Under a drone's rear rotor a small motor spins a spray disc, and this part hangs that motor from the rotor's mount. Datum is a plumb line through the mount's foot, x outward along the arm. The foot's flat face, 94 mm along the arm and 47 mm across, crosses x = 2.5 mm, rises 3° outward and takes two 4.2 mm screws 38 mm inward and outward of that point; a three-core lead comes down through a 12 mm hole between them. At the bottom a motor sleeve, 42 mm outside with a socket of 39.6 mm bore and 4.3 mm depth, has its upper rim centred at x = -4.5 and 113.7 mm down, and its axis leans 18° so that the disc end points outward. Motor, sleeve and disc weigh about 150 g. The lead must stay covered from downwash, pesticide and hosing. 8,000 a year are needed.

A hollow, bent piece with a hidden lead is a moulding job, and PA6-GF30 is stiff enough for 150 g on a short arm. The question is how to get the cores out of a bend.

I keep the neck plumb and put the whole bend below it. The upper core is straight. It narrows from about 56 × 45 mm at the foot to 22.9 mm where the neck begins, and to 22 mm at its tip. The lower one widens from 22.8 to about 34 mm. They meet at the knee, 72 mm down, and each pulls straight out of its own end. The outside parts in two halves.

The neck is 28 mm across with walls of about 2.5 to 3 mm. At the top it spreads through an oval, stepped cone, about 62 × 50 mm, into a 3 mm flange 88 mm long. That spreads the bending over a wide base, which lowers the pull on the two screws. At the bottom a 39.4 mm spigot, 4 mm long, enters the sleeve with 0.1 mm all round for adhesive.

The model, in build123d:

```python
"""Atomizer stalk."""

import math
from build123d import *

DRAFT = 1
POD_LEAN = 3
STALK_D, BULGE_D, BULGE_L, STALK_WALL = 28, 42, 34, 2.2
STALK_FLANGE, STALK_SCREWS = 3, [(-38, 0), (38, 0)]
CONE_RINGS, CONE_OVAL = ((31, -10), (26.5, -21), (22, -32)), 0.8  # the root cone's rings: half length and height; width over length
STALK_KNEE, HEAD_CANT = -72, 15  # below its knee the stalk curves until it leans 15° outward from the rotor's axis, so that the spray clears the drone's legs
STALK_SEAT = Plane((2.5, 0, 0)).rotated((0, -POD_LEAN, 0))  # the mount's foot
STALK_HEAD = Plane((6, 0, -146)).rotated((0, -POD_LEAN - HEAD_CANT, 0))  # the motor housing's lower end
LAP_D, LAP_L = 39.6, 4  # the bonded lap between stalk and motor housing
FRONT, SIDE = Plane.XZ, Plane.YZ


def both(half):
    """An outline from its half at +x."""
    return [*half, *((-p[0], *p[1:]) for p in reversed(half))]


def outline(points, inset=0):
    """A face through corners (x, y) or (x, y, radius), its edges moved inward by inset."""
    spots = [Vector(*p[:2]) for p in points]
    hand = math.copysign(1, sum(a.cross(b).Z for a, b in zip(spots, spots[1:] + spots[:1])))
    corners = []
    for k, p in enumerate(spots):
        a, b = (p - spots[k - 1]).normalized(), (spots[(k + 1) % len(spots)] - p).normalized()
        turn = math.atan2(a.cross(b).Z, a.dot(b))
        p = p + Vector(0, 0, hand).cross(a + b).normalized() * (inset / math.cos(turn / 2))
        r = max(points[k][2] - inset * hand * math.copysign(1, turn), 0.2) if any(points[k][2:]) else 0
        reach = r * math.tan(abs(turn) / 2)
        corners.append([p - a * reach, p + (b - a).normalized() * (r / math.cos(turn / 2) - r), p + b * reach] if r else [p])
    edges = []
    for here, there in zip(corners, corners[1:] + corners[:1]):
        edges += [Edge.make_three_point_arc(*here)] if len(here) > 1 else []
        edges += [Edge.make_line(here[-1], there[0])] if (there[0] - here[-1]).length > 1e-6 else []
    return Face(Wire(edges))


def prism(points, z0, z1, draft=DRAFT, on=Plane.XY, inset=0):
    """An outline drawn at z0 and extruded to z1, narrowing by draft."""
    solid = Solid.extrude(outline(points, inset).moved(Pos(0, 0, z0)), (0, 0, z1 - z0))
    if draft:
        walls = [f for f in solid.faces() if abs(f.normal_at().Z) < 0.5]
        solid = solid.draft(walls, Plane((0, 0, z0), z_dir=(0, 0, z1 - z0)), draft)
    return solid.moved(on.location)


def rod(spot, d, z0, z1, draft=0, on=Plane.XY):
    foot, length = Plane((*spot, z0), x_dir=(0.6, 0.8, 0), z_dir=(0, 0, z1 - z0)), abs(z1 - z0)
    tip = d / 2 - length * math.tan(math.radians(draft))
    return (Solid.make_cone(d / 2, tip, length, foot) if draft else Solid.make_cylinder(d / 2, length, foot)).moved(on.location)


def spun(profile, on=Plane.XY):
    """A profile of (radius, z) or (radius, z, fillet) revolved about z."""
    return Solid.revolve(outline(profile).moved(FRONT.location), 360, Axis.Z).moved(on.location * Rot(0, 0, 11))


def trim(points, z0, z1, draft=DRAFT, on=Plane.XY):
    add(prism(points, z0, z1, draft, on), mode=Mode.INTERSECT)


def bosses(spots, d, z0, z1, draft=DRAFT, on=Plane.XY):
    add([rod(spot, d, z0, z1, draft, on) for spot in spots])


def holes(spots, d, z0, z1, draft=0, on=Plane.XY):
    add([rod(spot, d, z0, z1, draft, on) for spot in spots], mode=Mode.SUBTRACT)


def hollow(room, *kept):
    """Takes room out of the piece, but leaves the ribs and bosses that stand in it."""
    for solid in kept:
        room = Compound(room.cut(solid).solids())
    add(room.solids(), mode=Mode.SUBTRACT)


def at(x=0, y=0, z=0):
    return Plane((x, y, z))


AXIS = [(0, 0)]
STALK_PLATE = both([(22, -26, 24), (43.6, -12, 8), (44, 0), (43.6, 12, 8), (22, 26, 24)])
KNEE_ROWS = ((0, -82, 4, 29), (-1.5, -91, 9, 33), (-3.5, -99, 14, 38.5), (-4.5, -106, 17, 41.5))  # x, z, cant and diameter along the curve
KNEE_ROOM = ((0, STALK_KNEE, 22.8), (-0.2, -84, 24.2), (-1.5, -95, 28), (-3.6, -107, 33.6), (-3.8, -130, 34.6))  # x, z and diameter


def root_cone(profile):
    return scale(spun(profile), (1, CONE_OVAL, 1), mode=Mode.PRIVATE).moved(Rot(0, -POD_LEAN, 0))


def hoops(rows, ruled=False):
    """A loft through circles (plane, diameter)."""
    return Solid.make_loft([Wire.make_circle(d / 2, Plane((0, 0, 0), x_dir=(0.6, 0.8, 0))).moved(plane.location) for plane, d in rows], ruled)


def stalk_rooms():
    """The cone's room and the neck's bore, which open upward, and the knee's room, which opens downward."""
    steps = [p for r, z in CONE_RINGS for p in ((r - 3.2, z + 5.2, 1), (r - 3.7, z - 1, 1))]
    return (root_cone([(0, 1), (steps[0][0] + 0.4, 1), *steps[1:], (8, -42), (0, -42)]), rod((0, 0), STALK_D - 2 * STALK_WALL + 0.2, 0, STALK_KNEE, 0.7),
            hoops([(at(x, 0, z), d) for x, z, d in KNEE_ROOM], True))


rings = [p for r, z in CONE_RINGS for p in ((r - 0.8, z + 4, 1), (r, z + 2, 1), (r, z - 2, 1.5))]
flange = prism([(-27, 0), (-27, 0.5 - STALK_FLANGE), (0, -STALK_FLANGE), (27, 0.5 - STALK_FLANGE), (27, 0)], -50, 50, 0, SIDE)
with BuildPart() as piece:
    add(flange.moved(STALK_SEAT.location))
    trim(STALK_PLATE, 10, -10, 0, at(*STALK_SEAT.origin))
    add(root_cone([(0, -1), (rings[0][0], -1), *rings, (10, -45), (0, -45)]))
    bosses(AXIS, STALK_D, -30, STALK_KNEE, 0)
    add(hoops([(at(z=STALK_KNEE), STALK_D), *((at(x, 0, z).rotated((0, -cant, 0)), d) for x, z, cant, d in KNEE_ROWS), (STALK_HEAD.offset(BULGE_L), BULGE_D)]))
    bosses(AXIS, LAP_D - 0.2, BULGE_L, BULGE_L - LAP_L, DRAFT, STALK_HEAD)
    for room in stalk_rooms():
        hollow(room)
    holes(STALK_SCREWS, 5, 0, -4, 4, STALK_SEAT)

result = piece.part
```
